The 6 mm sheath of a stage heater leaves a vacuum chamber through its 12 mm stainless floor, by a 10.1 mm hole, and the passage must be tight at 1 Pa with the floor at 150 °C. Measured down from the floor's underside, lagging and its cover take up 11.5 mm and leave a 16 mm hole round the axis; below them a graphite ferrule with a 24° cone, 7.5 mm across at the mouth, is squeezed on the sheath by an M10 x 1 nut. Fitters must be able to release the sheath and lift it out from above, and 30 passages are needed a year.

The sheath has to come out, so it can't be welded to the floor. A compression fitting is welded in instead, turned from 316L hexagon bar, which welds cleanly to the chamber.

- **Spigot:** 10 mm across and 12 mm long, it ends flush with the floor inside. The weld is made there, on the vacuum side, so the joint round it traps no gas.
- **Length:** 27 mm below the floor brings the thread clear of the lagging. Of the 12 mm hexagon, 6.5 mm stay in reach, so a spanner can hold it while the nut is turned and the weld isn't twisted.
- **Seal:** the mouth is a 24° cone, 7.5 mm wide, inside 7 mm of M10 x 1 thread. Air pushes the sheath in with only 0.1 MPa x 28 mm² = 2.8 N.
- **Bore:** a short guide of 6.2 mm centres the sheath above the cone. From there up the bore is 7 mm, so the gap is wide enough to be pumped out.

The part in FreeCAD (millimetres):

```python
"""Heater feedthrough; z runs upward from the cone's mouth, which lies 27 mm below the floor's underside."""

import FreeCAD as App
import Part
from FreeCAD import Vector
import math

UP = Vector(0, 0, 1)
DRILL_POINT = 118
FINE_PITCH = 1
CAVITY_H = 40
BODY_H = 52
COIL_STEM = 6
PROBE_D = 3
SHEATH_PLAY = 0.2
FEEDS = {COIL_STEM: (10, 7.5, 12), PROBE_D: (8, 5, 10)}  # by sheath: thread, mouth of the cone, hexagon
FEED_L, FEED_THREAD, FEED_RELIEF, FEED_GUIDE, FEED_ROOM, FEED_CONE = 27, 7, 2, 10, 1, 24
FEED_TAPER, FEED_TOP = 2 * math.tan(math.radians(FEED_CONE / 2)), FEED_L + BODY_H - CAVITY_H


def blind(d, top, depth):
    """A hole drilled down from top that ends in the drill's point."""
    point = d / 2 / math.tan(math.radians(DRILL_POINT / 2))
    return turned([(0, top), (d, top), (d, top - depth), (0, top - depth - point)])


def hexagon(flats, zs):
    radius = flats / 2 / math.cos(math.radians(30))
    corners = [Vector(radius * math.cos(math.radians(a)), radius * math.sin(math.radians(a)), zs[0])
               for a in range(0, 360, 60)]
    outline = Part.makePolygon(corners + corners[:1])
    return Part.Face(outline).extrude(UP * (zs[1] - zs[0]))


def turned(profile):
    """A profile of (diameter, z), revolved about z; a third number chamfers that corner."""
    corners = [Vector(0, d / 2, z) for d, z, *_ in profile]
    points = []
    for i, (d, z, *edge) in enumerate(profile):
        corner = corners[i]
        if edge:
            for neighbour in (corners[i - 1], corners[(i + 1) % len(corners)]):
                points.append(corner + (neighbour - corner).normalize() * edge[0])
        else:
            points.append(corner)
    section = Part.Face(Part.makePolygon(points + points[:1]))
    return section.revolve(Vector(0, 0, 0), UP, 360)


sheath = COIL_STEM

d, mouth, across = FEEDS[sheath]
guide, root, neck = sheath + SHEATH_PLAY, d - 1.5 * FINE_PITCH, FEED_THREAD + FEED_RELIEF
part = hexagon(across, (0, FEED_TOP))
part = part.common(turned([
    (guide, (mouth - guide) / FEED_TAPER), (mouth, 0), (d, 0, 0.7), (d, FEED_THREAD), (root, FEED_THREAD), (root, neck), (across + 2, neck, 0.9),
    (across + 2, FEED_L), (d, FEED_L), (d, FEED_TOP, 0.3), (guide, FEED_TOP)]))
part = part.cut(blind(sheath + FEED_ROOM, FEED_TOP, FEED_TOP - FEED_GUIDE))

result = part.removeSplitter()
Part.show(result)
```
